The base of a movable palletizing station has two steel side members under a 10 mm deck plate. A cross rib ties them together and stiffens the deck between them. Each station has four, so 600 are needed a year.

- The side members' inner faces are 560 mm apart. The members are 110 mm deep and their tops touch the deck plate.
- The worst-placed rib lies under a lift tower. The tower applies an overturning moment of up to 1,200 N m at mid-length, in the upright plane along the rib.
- At that place two rows of M10 screws come 1 mm through the deck plate, 41 and 43 mm from the rib's centreline.
- The floor is 130 mm below the side members.
- Dry indoor use, with occasional splashes.

The rib is a short beam with a moment at its middle, so I want depth and little weight. A 60 x 110 x 3 mm rectangular tube in S235, sawn to 560 mm, matches the side members' depth and can be welded to them and to the deck.

Half of the 1,200 N m bends each half of the rib. With a section modulus of 27 cm³ at the vent hole that is 600 / 27 = 22 MPa, far below yield. The 60 mm width passes between the tower's screws with 6 mm to spare on the tighter side.

Welding closes both ends, and trapped air would blow through the last bead. One 6 mm hole in the underside, at mid-length, vents the tube. It faces down, so splashes don't collect in it. There are no other features, which leaves one saw cut to length and one drilled hole for each of the 600.

CAD program (build123d, mm):

```python
"""Rib tube. It lies along z from one sawn end at z = 0, centred on the axis, with its underside toward -y."""

from typing import NamedTuple
from build123d import *

Y = Vector(0, 1, 0)
UNDER = (Align.CENTER, Align.CENTER, Align.MAX)
DECK_DEEP = 120
DECK_T = 10
DECK_HALF = 400
FRAME_H = DECK_DEEP - DECK_T
FRAME_WALL = 3
FRAME_R = 5
SIDE_W = 120
RIB_W = 60


class Holes(NamedTuple):
    """A row of like holes: their mouths, the way in, and the depth of the full diameter."""

    at: list
    along: Vector
    d: float
    depth: float
    through: bool = True
    thread: float = 0  # tapped so deep; d is then the thread's size
    pitch: float = 0
    counter: tuple = ()  # diameter, depth
    sink: float = 0
    ream: bool = False


def plain(at, along, d, depth, **more):
    return Holes([Vector(p) for p in at], along, d, depth, **more)


def tap_drill(row):
    return round(row.d - row.pitch + 0.01, 1)


def drill(rows):
    for row in rows:
        with Locations(*[Plane(p, z_dir=-row.along) for p in row.at]):
            out = 0.5 if row.through else 0
            if row.thread and not row.through:
                Cylinder(tap_drill(row) / 2, row.depth, align=UNDER, mode=Mode.SUBTRACT)
            Cylinder(row.d / 2, (row.thread or row.depth) + out, align=UNDER, mode=Mode.SUBTRACT)
            if row.counter:
                Cylinder(row.counter[0] / 2, row.counter[1], align=UNDER, mode=Mode.SUBTRACT)
            if row.sink:
                Cone(row.d / 2, row.sink / 2, (row.sink - row.d) / 2, align=UNDER, mode=Mode.SUBTRACT)


def box_section(w, h, wall, r):
    with BuildSketch() as section:
        RectangleRounded(w, h, r)
        RectangleRounded(w - 2 * wall, h - 2 * wall, r - wall, mode=Mode.SUBTRACT)
    return section.sketch


RIB_L = 2 * (DECK_HALF - SIDE_W)
VENT = 6  # every closed tube is vented for welding


def rib_tube_holes():
    return [plain([(0, -FRAME_H / 2, RIB_L / 2)], Y, VENT, FRAME_WALL)]


width = RIB_W
length = RIB_L
holes = rib_tube_holes()

with BuildPart() as part:
    extrude(box_section(width, FRAME_H, FRAME_WALL, FRAME_R), length)
    drill(holes)

result = part.part
```
